- Job: the fixed half of a friction hinge that holds a small touch screen at any tilt. Datum: middle of the hinge axis.
- Two lugs on the screen's back flank it, with inner faces at x = ±5.8. A 2 mm screw shank runs through, and springs squeeze the lugs together with 53 N.
- Friction wanted: about 70 N mm. Take 0.3 as the coefficient.
- The screen's back leaves a radius of 3.05 mm free round the axis.
- It stands on a lid 7.4 mm below the axis. The lid has a socket 10.2 x 3.2 mm, 5 mm deep, with crush ribs, and pilot holes for 1.7 mm tapping screws at x = ±10.2.
- A ribbon's slot in the lid begins 5.1 mm ahead of the axis.
- Worst load: 25 N on the axis, square to it.
- Dry rooms, set by hand; 3,000 a year.

Friction decides the knuckle. It fills the 11.6 mm fork at a radius of 2.9 mm, and its ends are relieved inside 1.9 mm and chamfered outside 2.6 mm. The rings left between them give 2 x 0.3 x 53 N x 2.25 mm = 72 N mm, at 53 N / 9.9 mm² = 5.4 MPa. Without the relief the rubbing radius would be smaller and less certain.

Below the knuckle stands a web 11 x 3 mm. Where it meets the plate it sees (25 N x 5.3 mm + 72 N mm) / 16.5 mm³ = 12 MPa, which PC-ABS carries easily. A key of 10 x 3 x 5 mm takes the moment into the lid, so the two small screws mainly hold the foot down.

The plate is 24 x 5 x 2.1 mm and stays clear of the ribbon. It is moulded, parted through the axis. A slide at each end forms half the 2.2 mm bore and an open-ended screw slot.

The part in CadQuery (millimetres):

```python
"""Hinge foot. Its origin lies on the fold axis."""

import cadquery as cq

RIB_DRAFT = 0.5
LEAD_IN = 0.3
LID_Z = 32
TAPPING_CLEAR = 2
FOLD_Z = 39.4
KNUCKLE_R = 2.9
PIVOT_BORE = 2.2
LUG_IN = 5.8
FOOT_W, FOOT_D, FOOT_T, FOOT_WEB = 24, 5, 2.1, 3
FOOT_SCREW_X = 10.2
FOOT_KEY = (10, FOOT_WEB, 5)  # leads the hinge's moment into the lid
LAND_R, LAND_RELIEF = 1.9, 0.15  # the knuckle's ends rub only outside this radius


def across(x):
    """A sketch plane square to the hinges: its x is the piece's y, its y the piece's z."""
    return cq.Workplane("YZ", origin=(x, 0, 0))


sole = LID_Z - FOLD_Z
base = cq.Workplane("XY", origin=(0, 0, sole))

# Knuckle: it fills the fork and is chamfered to enter it; each end rubs on a ring
foot = across(-LUG_IN).circle(KNUCKLE_R).extrude(2 * LUG_IN).edges("%CIRCLE").chamfer(LEAD_IN)
foot = foot.union(base.box(2 * (LUG_IN - LEAD_IN), FOOT_WEB, -sole, centered=(True, True, False)))
for side in (-1, 1):
    foot = foot.cut(across(side * LUG_IN).circle(LAND_R).extrude(-side * LAND_RELIEF))
foot = foot.cut(across(-LUG_IN).circle(PIVOT_BORE / 2).extrude(2 * LUG_IN))
foot = (
    foot.edges("%CIRCLE")
    .filter(lambda e: abs(e.radius() - PIVOT_BORE / 2) < 0.01)
    .chamfer(LEAD_IN)
)

# Plate with a screw slot in each end
foot = foot.union(base.box(FOOT_W, FOOT_D, FOOT_T, centered=(True, True, False)))
foot = foot.edges("|Z").filter(lambda e: abs(e.Center().x) > FOOT_SCREW_X).fillet(0.4)
foot = (
    foot.edges("|X")
    .filter(lambda e: abs(e.Center().z - sole - FOOT_T) < 0.01 and abs(e.Center().y) < FOOT_D / 2 - 0.1)
    .fillet(0.7)
)
slots = (
    base.pushPoints([(s * (FOOT_SCREW_X + 1.5), 0) for s in (-1, 1)])
    .slot2D(3 + TAPPING_CLEAR - 0.1, TAPPING_CLEAR - 0.1)
    .extrude(FOOT_T)
)
foot = foot.cut(slots)
key = base.rect(*FOOT_KEY[:2]).extrude(-FOOT_KEY[2], taper=RIB_DRAFT + 0.1)  # the key
foot = foot.union(key).faces("<Z").edges().chamfer(LEAD_IN)

result = foot
```
